Please design the cover for one side of a robot arm's shoulder casting. It closes a pocket with a belt drive that stands 18 mm out from the casting's flat rim. A mirror-image cover goes on the other side, over cables that stand out about 25 mm, and the two should look alike.

Take the shoulder axis as datum, with x to the rear and z up. The rim runs round the axis at about 61 mm radius and widens downward to a ledge 144 mm below it. Six M4 threads in the rim lie at (-12, 53), (60, -7), (80, -61), (80, -137), (-32, -137) and (-35, -52). A foam gasket, 1.2 mm thick when free, lies on the rim and should end up 0.8 mm thick. The cover may stand out 45 mm at most. Workshop dust and coolant mist reach it. We need 1,000 a year.

The cover has to seal, clear the drive and match its mirror image, so its depth follows the cables on the other side: the crown stands 36 mm out from the rim, which leaves about 8 mm inside over them. At 1,000 a year a double-curved shell like this suits injection moulding. PC-ABS is tough enough for knocks, and the wall is 2.5 mm.

A foot round each screw reaches through the gasket onto the casting. The screws therefore clamp plastic on metal, and the foam is squeezed to 0.8 mm as long as the feet hold. Tighten the screws to 0.5 N m, which presses each foot with about 30 MPa; the 3 N m usual for an M4 in metal would crush it. Each head sits in a drafted pocket on 4.3 mm of plastic, foot included.

Four screws lie close to the side. Their pockets run out through it as open notches, because a closed pocket would leave a thin skin there. The top screw, for one, lies only 6.6 mm from the side, and a closed pocket would leave a lip that thins from 1.6 mm at the seat to nothing 7 mm further out. A chamfer round the edge blends into the crown with a radius of 4.5 mm outside and 2 mm inside, which keeps the wall even round the bend. The bottom edge ends 0.4 mm above the ledge.

The part in build123d (millimetres):

```python
"""Near shoulder cover, drawn in its place on the robot: the shoulder axis runs along y through x = -20, z = 342. The rim lies at y = -70, and the cover stands out toward -y."""

import functools
import math
from collections import namedtuple
from build123d import *

def polar(centre, radius, angle):
    return centre[0] + radius * math.cos(math.radians(angle)), centre[1] + radius * math.sin(math.radians(angle))


def across(centre, radius, angle):
    """The two ends of a diameter."""
    return *polar(centre, -radius, angle), *polar(centre, radius, angle)


SHOULDER_OFFSET = 20
SHOULDER_HEIGHT = 342
UPPER_ARM = 260
ELBOW_OFFSET = 20
FOREARM = 280
J2 = (-SHOULDER_OFFSET, SHOULDER_HEIGHT)
J3 = (J2[0], J2[1] + UPPER_ARM)
J4_Z = J3[1] + ELBOW_OFFSET
J5 = (J3[0] - FOREARM, J4_Z)
RIM = 4.5
DRAFT = 1.5
COVER_WALL = 2.5
GASKET = 0.8
SIDES = (-1, 1)
CLEAR = {2: 2.4, 2.5: 2.9, 3: 3.4, 4: 4.5, 5: 5.5, 10: 12}
ROUND = 0.552  # the fullness of a circle
CHEEK_R, LOBE_R, NOSE_R, ROOT_R, SKIRT_R, LOWER_LOBE = 64, 52.5, 38, 47, 91.5, (-4, 468)
SHOULDER_ROWS = [(-SKIRT_R, 176, SKIRT_R, 176, SKIRT_R, ROUND, ROUND, 0), (-91, 188, SKIRT_R, 188, 93, 0.56, ROUND, 0), (-84, 198, 91, 198, 95, 0.63, 0.57, 0), (-70, 208, 90, 208, 97.5, 0.79, 0.61, 3.5),
                 (-58.5, 222, 88, 222, 100, 0.93, 0.69, 7), (-52.5, 237, 80, 238, 102, 1, 0.93, 5.5), (-52, 252, 76, 256, 104, 1.03, 1.03, 3), (-57, 272, 70, 279, 105.5, 1.03, 1.03, 0.5),
                 (-66, 293, 61, 304, 106, 1.03, 1.03, 0), (-75, 309, 50, 333, 106, 1.03, 1.03, 0), (*across(J2, CHEEK_R, 17), 106, 1.03, 1.03, 0)]  # last: how far the cover's front chamfer sweeps back, to a crease
ARM_ROWS = [(*across(LOWER_LOBE, LOBE_R - 0.5, 3), 98, 1.06, 1.06), (-56.5, 490, 45, 495, 98, 1.06, 1.06), (-57.5, 516, 40, 520, 97.5, 1.06, 1.06), (-61, 542, 36, 546, 97, 1.06, 1.06),
            (-67, 569, 34, 574, 97.5, 1.06, 1.06), (*across(J3, LOBE_R, 5), 98, 1.06, 1.06)]
FOREARM_ROWS = [(-107, 575, -107, 669, ROOT_R, ROUND, ROUND), (-125, 575, -125, 669, 50, 0.62, 0.62), (-155, 575.5, -155, 668.5, 55.5, 0.86, 0.86), (-178, 576, -178, 668, 56, 0.93, 0.93),
                (-222, 578, -222, 666, 56, 1, 1), (-262, 581, -262, 663, 56, 1.04, 1.04), (*across(J5, NOSE_R, 90), 56, 1.08, 1.08)]
Fork = namedtuple("Fork", "rows ends inner seat seam rim wall screw scallop screws notched", defaults=[()])  # notched: the screws whose scallops are open to the side, down to the seat
SHOULDER = Fork(SHOULDER_ROWS, (-1,), 48, 56, 70, RIM, COVER_WALL, 4, 9, [(-32, 395), (40, 335), (60, 281), (60, 205), (-52, 205), (-55, 290)], (0, 1, 2, 5))
ARM = Fork(ARM_ROWS, (0, -1), 54, 62, 73, RIM, COVER_WALL, 4, 9, [(-58, 569), (25, 578), (37, 490), (-48, 479)], (0, 1, 2, 3))
FORE = Fork(FOREARM_ROWS, (-1,), 28, 37, 44, 3.5, 2, 2.5, 6, [(-332, J4_Z), (-119, J4_Z), *((x, J4_Z + s * h) for x, h in ((-300, 32), (-230, 36), (-155, 35)) for s in SIDES)])
COVER_SEAT, COVER_FOOT = {4: 3.5, 3: 2.5, 2.5: 1.5}, {4: 7, 3: 5.5, 2.5: 5}  # plastic under a cover screw's head; the foot round the screw that lands on the casting
FACET = (0.3, 0.86, 0.8)  # chamfer round the shoulder and arm covers: where it begins and ends, as shares of the cover's height, and how far it stands out
FACET_R = 4.5  # blend from that chamfer into the crown; inside it is one wall less
TAIL_HALF, TAIL_SLOPE = 12.5, 0.67  # blunt tail of the forearm's covers
LEDGE_Z = 198
ELBOW_FRONT = -110
FOREARM_ROOT = ELBOW_FRONT - 1


def side(y, at=(0, 0), facing=None):
    return Location(Plane((at[0], y, at[1]), x_dir=(1, 0, 0), z_dir=(0, facing or math.copysign(1, y), 0)))


def lift(places, height):
    return [place * Pos(0, 0, height) for place in places]


def cover_holes(fork, s):
    return [side(s * fork.seam, at) for at in fork.screws]


def quarters(row, seam=None, blend=FACET_R):
    """The curves of a section: from each end, on the parting plane, to the crown on each side. Beyond a seam that is given, each has a chamfer that blends into the crown."""
    a, b, half = Vector(row[0], 0, row[1]), Vector(row[2], 0, row[3]), row[4]
    middle, curves = (a + b) / 2, []
    for tip, full, sweep in ((a, row[5], sum(row[7:])), (b, row[6], 0)):
        lean = (middle - tip).normalized() * half * math.tan(math.radians(DRAFT)) * min((full - ROUND) / 0.2, 1)
        for crown in (Vector(0, half, 0), Vector(0, -half, 0)):
            poles = [tip, tip + (crown + lean) * full, middle + crown + (tip - middle + lean) * full, middle + crown]
            if seam:
                flank, top = (part_up_to(poles, seam + share * (half - seam)) for share in FACET[:2])
                edge = top[-1] + Vector((flank[-1] - top[-1]).X, 0, (flank[-1] - top[-1]).Z) * (FACET[2] * (full - ROUND)) + (middle - tip).normalized() * sweep
                knee = Vector(edge.X, crown.Y, edge.Z)
                crest = knee + (poles[-1] - knee) / 3
                down, up = (flank[-1] - edge).normalized(), (crest - edge).normalized()
                start, stop = (edge + way * (blend / math.tan(math.radians(down.get_angle(up) / 2))) for way in (down, up))
                curves += [Edge.make_bezier(*flank), Edge.make_bezier(flank[-1], start), Edge.make_bezier(start, edge, stop), Edge.make_bezier(stop, crest, poles[-1])]
            else:
                curves.append(Edge.make_bezier(*poles))
    return curves


def part_up_to(poles, half):
    """The poles of a quarter's first part, up to where it is so far from the parting plane."""
    low, high = 0, 1
    for _ in range(40):
        t, rows = (low + high) / 2, [poles]
        while len(rows[-1]) > 1:
            rows.append([p + (q - p) * t for p, q in zip(rows[-1], rows[-1][1:])])
        low, high = (t, high) if abs(rows[-1][0].Y) < half else (low, t)
    return [row[0] for row in rows]


def inside(rows, wall, crown):
    """The rows of the room behind a wall."""
    out = []
    for k, row in enumerate(rows):
        before, after = rows[max(k - 1, 0)], rows[min(k + 1, len(rows) - 1)]
        way, ends = Vector(row[2] - row[0], row[3] - row[1]).normalized(), []
        for i, sign in ((0, 1), (2, -1)):
            run = Vector(after[i] - before[i], after[i + 1] - before[i + 1]).normalized()
            step = sign * wall / (max(abs(run.cross(way).Z), 0.6) if 0 < k < len(rows) - 1 else 1)
            ends += [row[i] + way.X * step, row[i + 1] + way.Y * step]
        out.append((*ends, row[4] - crown, *row[5:]))
    return out


def even(rows, count=20):
    """Rows at even steps, on curves that pass through the given rows and never overshoot them."""
    steps = [max(math.dist(a[:2], b[:2]), math.dist(a[2:4], b[2:4])) for a, b in zip(rows, rows[1:])]
    rates = [[(v - u) / h for u, v in zip(a, b)] for a, b, h in zip(rows, rows[1:], steps)]
    slopes = [rates[0], *([2 * p * q / (p + q) if p * q > 0 else 0 for p, q in zip(a, b)] for a, b in zip(rates, rates[1:])), rates[-1]]
    out = []
    for i in range(count):
        s, k = i * sum(steps) / (count - 1), 0
        while k < len(steps) - 1 and s > steps[k]:
            s, k = s - steps[k], k + 1
        t, h = s / steps[k], steps[k]
        out.append([(1 + 2 * t) * (1 - t) ** 2 * a + t * (1 - t) ** 2 * h * p + t * t * (3 - 2 * t) * b + t * t * (t - 1) * h * q for a, b, p, q in zip(rows[k], rows[k + 1], slopes[k], slopes[k + 1])])
    return out


def skin(rows, round_ends=(), wall=0, crown=None, seam=None):
    """A smooth solid through rows, or the room behind its wall. The ends named (0, -1) are closed by turning their section about y; the others are flat."""
    rows = even(inside(rows, wall, wall if crown is None else crown) if wall else rows)
    sections = [quarters(row, seam, FACET_R - wall) for row in rows]
    faces = list(Shell.make_loft([Wire(curves) for curves in sections]).faces())
    for last, neighbour in ((0, 1), (-1, -2)):
        row, near = rows[last], rows[neighbour]
        if last in round_ends:
            centre = Vector(row[0] + row[2], 0, row[1] + row[3]) / 2
            outward = centre - Vector(near[0] + near[2], 0, near[1] + near[3]) / 2
            axis = Axis(centre, (0, math.copysign(1, (Vector(row[0], 0, row[1]) - centre).cross(outward).Y), 0))
            faces += [Face.revolve(curve, 180, axis) for curve in sections[last][:len(sections[last]) // 2]]
        else:
            faces.append(Face(Wire(sections[last])))
    return Solid(Shell(faces)).fix()


def block(x=(-500, 500), y=(-500, 500), z=(-100, 900)):
    (x0, x1), (y0, y1), (z0, z1) = sorted(x), sorted(y), sorted(z)
    return Solid.make_box(x1 - x0, y1 - y0, z1 - z0, Plane((x0, y0, z0)))


def cone(frame, d, a, b, draft=DRAFT):
    """A drafted round: d across at b, wider toward a."""
    wide = d / 2 + abs(b - a) * math.tan(math.radians(draft))
    return Solid.make_cone(*((wide, d / 2) if a < b else (d / 2, wide)), abs(b - a)).moved(frame * Pos(0, 0, min(a, b)))


def outline(points, radius=0):
    """A face from its corners, which are rounded."""
    face = Face(Wire.make_polygon([(*p, 0) for p in points]))
    return face.fillet_2d(radius, face.vertices()) if radius else face


def spun(points):
    """A round from its half section (diameter, z)."""
    return Solid.revolve(Face(Wire.make_polygon([(d / 2, 0, z) for d, z in points])), 360, Axis.Z)


def cut(*tools):
    add([solid for tool in tools for solid in (tool if isinstance(tool, list) else [tool])], mode=Mode.SUBTRACT)


def flat_view(solid, plane, frame):
    """The section of a solid, as an outline in the frame's own x and y."""
    return Face(solid.intersect(Face.make_rect(2000, 2000, plane)).faces()[0].outer_wire()).moved(frame.inverse())


def seam_outline(fork, inset=0):
    """A fork's outline at the seam, or that of the pocket inside its rim."""
    return flat_view(skin(fork.rows, fork.ends, inset, 0), Plane(side(-fork.seam)), side(-fork.seam))


def forearm_tail():
    """The covers and their gaskets end in a blunt wedge, so that no feather edge is left."""
    half = [(FOREARM_ROOT - 0.5, TAIL_HALF), (FOREARM_ROOT - 100.5, TAIL_HALF + 100 * TAIL_SLOPE), (-400, TAIL_HALF + 100 * TAIL_SLOPE)]
    return outline([(x, J4_Z + h) for x, h in half] + [(x, J4_Z - h) for x, h in reversed(half)])


def scallop_room(seat, d, a, b, way=None):
    """A drafted round over a screw's seat, d across at b. With a way it is a notch, which runs out through the cover's side in that direction."""
    if way is None:
        return cone(seat, d, a, b)
    with BuildSketch() as notch:
        SlotCenterPoint((d / 2, 0), (0, 0), d)
    return Solid.extrude_taper(notch.face(), (0, 0, a - b), -DRAFT).moved(seat * Pos(0, 0, b) * Rot(0, 0, way))


def notch_ways(fork):
    """The direction of each notch in the side view, square to the cover's rim."""
    rim = seam_outline(fork).outer_wire()
    ways = {k: rim.closest_points(Vertex(*fork.screws[k], 0))[0] - Vector(fork.screws[k]) for k in fork.notched}
    return {k: round(math.degrees(math.atan2(way.Y, way.X))) for k, way in ways.items()}


def cover_parts(outside, room, keep, places, m, scallop, wall, notches=None):
    """The solids that the cavity and the core of a cover's mould leave free, and the feet that reach into the core."""
    seats = [(seat, (notches or {}).get(k)) for k, seat in enumerate(lift(places, GASKET + COVER_SEAT[m]))]
    foot = cone(Location(), COVER_FOOT[m] - 0.1, GASKET + 0.3, 0)
    hole = spun([(0, COVER_SEAT[m] + 1), (CLEAR[m] + 0.2, COVER_SEAT[m] + 1), (CLEAR[m], 0), (CLEAR[m] + 0.1, -1.5), (0, -1.5)]).moved(Pos(0, 0, GASKET))
    with BuildPart() as outer:
        add(outside & keep)
        cut([scallop_room(seat, scallop, 40, 0, way) for seat, way in seats])
        add([foot.moved(place) for place in places])
        cut([hole.moved(place) for place in places])
    with BuildPart() as hollow:
        add(room)
        cut([scallop_room(seat, scallop + 1.4 * wall, 45, -COVER_SEAT[m] - 6, way) for seat, way in seats])
    return outer.solid(), hollow.solids().sort_by(SortBy.VOLUME)[-1], keep, [(foot - hole).moved(place) for place in places]


@functools.cache
def fork_cover_parts(name):
    fork = {"shoulder": SHOULDER, "arm": ARM, "forearm": FORE}[name]
    keep, seam = block(y=(-fork.seam - GASKET, -130)), None if fork is FORE else fork.seam
    room = skin(fork.rows, fork.ends, fork.wall, seam=seam) & block(y=(3 - fork.seam, -130))
    if fork is SHOULDER:  # it ends just over the skirt's ledge
        foot = Pos(0, -fork.seam, LEDGE_Z + 0.4) * Rot(-DRAFT, 0, 0)
        keep, room = keep & block(z=(0, 300)).moved(foot), room & block(z=(fork.wall, 300)).moved(foot)
        room = room.solid()
        room = room.fillet(FACET_R - fork.wall, [edge for edge in room.faces().sort_by(Axis.Z)[0].edges() if edge.center().Y < 2.9 - fork.seam])  # bottom wall into the crown
    if fork is FORE:  # its tail ends just short of the root
        keep = keep & Solid.extrude_taper(forearm_tail(), (0, 0, 30), DRAFT).moved(side(-fork.seam, facing=-1))
        room = room & block(x=(-400, fork.screws[1][0] - 6))
    return cover_parts(skin(fork.rows, fork.ends, seam=seam), room, keep, cover_holes(fork, -1), fork.screw, fork.scallop, fork.wall, notch_ways(fork))


parts = fork_cover_parts("shoulder")
far = False

with BuildPart() as shell:
    add(parts[0])
    cut(parts[1])
    if far:
        mirror(about=Plane.XZ, mode=Mode.REPLACE)

result = shell.part
```
